A small jib holds up the torch cable of a welding robot. Its upright post stands in a steel socket, and your part carries that socket on the flat end of the robot's boom.

Take the lower left thread in the boom as zero. There are four M8 threads, at 0 and 54 mm across and at 0 and 68 mm up. The socket is a 33 mm round bar, 100 mm long, welded upright to the front of your part. Its axis is 104 mm across, and it runs from 18 mm below zero to 82 mm above.

The cable's weight, doubled for jerks, pulls the socket away from the boom with 50 Nm. The boom's end is flat for at least 30 mm beyond all this on every side. 200 a year, for a dusty welding shop.

A flat plate does the job: it lies on the boom's end, and the socket touches it along one line.

It is 128 × 96 mm. The bolts' centres lie 14 mm from the three edges near them, and the plate runs 10 mm past the socket's line of contact, so there is a fillet weld on both sides. The top is level with the socket's.

Between the near bolts and the socket the plate is twisted. If it took the whole 50 Nm alone, 8 mm of thickness would see 3 × 50,000 / (96 × 8²) = 24 MPa, which S235 bears easily. The socket stands over 25 mm clear of the nearest bolt head, so a spanner fits.

The outline and the 9 mm holes are laser-cut, the edges tumbled for paint, and the plate is painted together with its socket.

CAD program (build123d, mm):

```python
"""Jib plate.

Drawn about the middle of the robot column's foot, on the floor: x runs across to the right, z up, and -y out from the boom's end.
The brief's zero, the lower left thread, lies at x = -34, z = 2760, and the boom's end at y = -1470.
"""

import math
from collections import namedtuple
from build123d import *

Bolts = namedtuple("Bolts", "axis way at points size length grip kind", defaults=["ISO4762"])
Holes = namedtuple("Holes", "kind axis way mouth points d depth through cored jig", defaults=[False, 0, False])
FINE_PITCH = {14: 1, 22: 1.5, 25: 1.5, 36: 1.5}
PITCH = {3: 0.5, 4: 0.7, 5: 0.8, 6: 1, 8: 1.25, 10: 1.5, 12: 1.75, 16: 2, 20: 2.5, **FINE_PITCH}
TAP_DRILL = {3: 2.5, 4: 3.3, 5: 4.2, 6: 5, 8: 6.8, 10: 8.5, 12: 10.2, 16: 14, 20: 17.5, 22: 20.5, 36: 34.5}
CLEARANCE = {3: 3.4, 4: 4.5, 5: 5.5, 6: 6.6, 8: 9, 12: 13.5, 16: 18, 20: 22}
LEAD_IN = 0.5


def polar(radius, angle, centre=(0, 0)):
    return centre[0] + radius * math.cos(math.radians(angle)), centre[1] + radius * math.sin(math.radians(angle))


def grid(us, vs):
    return [(u, v) for u in us for v in vs]


def corners(*points):
    """An outline from its corners (u, v, radius), as the circles (u, v, radius) that it runs round anticlockwise; hollow corners are negative."""
    if sum(a[0] * b[1] - a[1] * b[0] for a, b in zip(points, points[1:] + points[:1])) < 0:
        points = points[::-1]
    circles = []
    for before, (u, v, radius), after in zip(points[-1:] + points[:-1], points, points[1:] + points[:1]):
        back, on = (Vector(p[0] - u, p[1] - v).normalized() for p in (before, after))
        turn = on.cross(back).Z
        centre = Vector(u, v) + (back + on) * (radius / abs(turn))
        circles.append((centre.X, centre.Y, math.copysign(radius, turn)))
    return circles


def oblong(u0, u1, v0, v1, radius=0):
    return corners((u0, v0, radius), (u1, v0, radius), (u1, v1, radius), (u0, v1, radius))


def cleared(b, thick=0, from_heads=False):
    """The clearance holes of a set of screws."""
    thick = thick or b.grip
    return Holes("drill", b.axis, b.way if from_heads else -b.way, b.at + b.way * thick * from_heads, b.points, CLEARANCE[b.size], thick, True)


def bearing_to(a, b):
    return math.degrees(math.atan2(b[1] - a[1], b[0] - a[0]))


O = (0, 0)
FLOOR = Location()
BOOM_FRONT = -1470
LIGHT_PLATE = 8
JIB_PLATE = oblong(-48, 80, 2746, 2842, 4)
JIB_SCREWS = Bolts("Y", -1, BOOM_FRONT, grid((-34, 20), (2760, 2828)), 8, 20, LIGHT_PLATE, "ISO4017")
CUT = Mode.SUBTRACT


def spot(axis, point, level):
    u, v = point
    return Vector({"X": (level, u, v), "Y": (u, level, v), "Z": (u, v, level)}[axis])


def along(axis, way=1, point=O, level=0, turn=0):
    """The place of a piece whose z runs along an axis, and whose x is turned that far from the first direction across it."""
    return Plane(spot(axis, point, level), spot(axis, polar(1, turn), 0), spot(axis, O, way)).location


def sketch(axis, level, circles, grow=0):
    """The face inside an outline that runs round these circles, moved outward by grow."""
    circles = [(u, v, r + grow) for u, v, r in circles]
    if len(circles) == 1:
        return Face(Wire.make_circle(circles[0][2], Plane(along(axis, 1, circles[0][:2], level, 10))))
    pairs = list(zip(circles, circles[1:] + circles[:1]))
    normals = [bearing_to(a, b) - math.degrees(math.acos((a[2] - b[2]) / math.dist(a[:2], b[:2]))) for a, b in pairs]
    edges = []
    for (a, b), before, after in zip(pairs, normals[-1:] + normals, normals):
        sweep_angle = (after - before) % 360 - 360 * (a[2] < 0)
        if abs(a[2]) > 1e-6:
            edges.append(Edge.make_three_point_arc(*(spot(axis, polar(a[2], before + sweep_angle * k, a), level) for k in (0, 0.5, 1))))
        edges.append(Edge.make_line(*(spot(axis, polar(c[2], after, c), level) for c in (a, b))))
    return Face(Wire(edges))


def prism(axis, circles, start, end, mode=Mode.ADD, grow=0):
    extrude(sketch(axis, start, circles, grow), amount=abs(end - start), dir=spot(axis, O, math.copysign(1, end - start)), mode=mode)


def revolved(points, place=FLOOR):
    """The solid of a (radius, z) outline about the z of a place."""
    return Solid.revolve(Face(Wire.make_polygon([(r, 0, z) for r, z in points])), 360, Axis.Z).moved(place)


def hole_outline(h):
    """The (radius, z) outline of a hole whose mouth is at z = 0. A blind thread or reamed hole is drilled on below its end; in a jig, the reamer goes down to the twist drill's point."""
    r, floor = h.d / 2, -h.depth
    if h.kind == "countersink":
        return [(0, 0), (r, 0), (0, floor)]
    wall = [(r + LEAD_IN, 0), (r, -LEAD_IN), (r, floor)] if h.kind == "bore" else [(r, 0), (r, floor)]
    if h.jig:
        return [(0, 0), (r, 0), (r, floor - 1), (r - 0.1, floor - 1), (0, floor - 1 - (r - 0.1) * math.tan(math.radians(31)))]
    if h.kind in ("tap", "ream") and not h.through:
        pilot, more = (TAP_DRILL[h.d] / 2, 2 * PITCH[h.d]) if h.kind == "tap" else (r - 0.1, 1)
        return [(0, 0), *wall, (pilot, floor), (pilot, floor - more), (0, floor - more - pilot * math.tan(math.radians(20)))]
    return [(0, 0), *wall, (0, floor)]


def drill(*sets, place=FLOOR):
    for h in sets:
        add([revolved(hole_outline(h), place * along(h.axis, h.way, p, h.mouth, 25)) for p in h.points], mode=CUT)


axis = "Y"
circles = JIB_PLATE
start = BOOM_FRONT - LIGHT_PLATE
thick = LIGHT_PLATE
holes = [cleared(JIB_SCREWS)]
windows = ()

with BuildPart() as p:
    prism(axis, circles, start, start + thick)
    for window in windows:
        prism(axis, window, start, start + thick, CUT)
    drill(*holes)

result = p.part
```
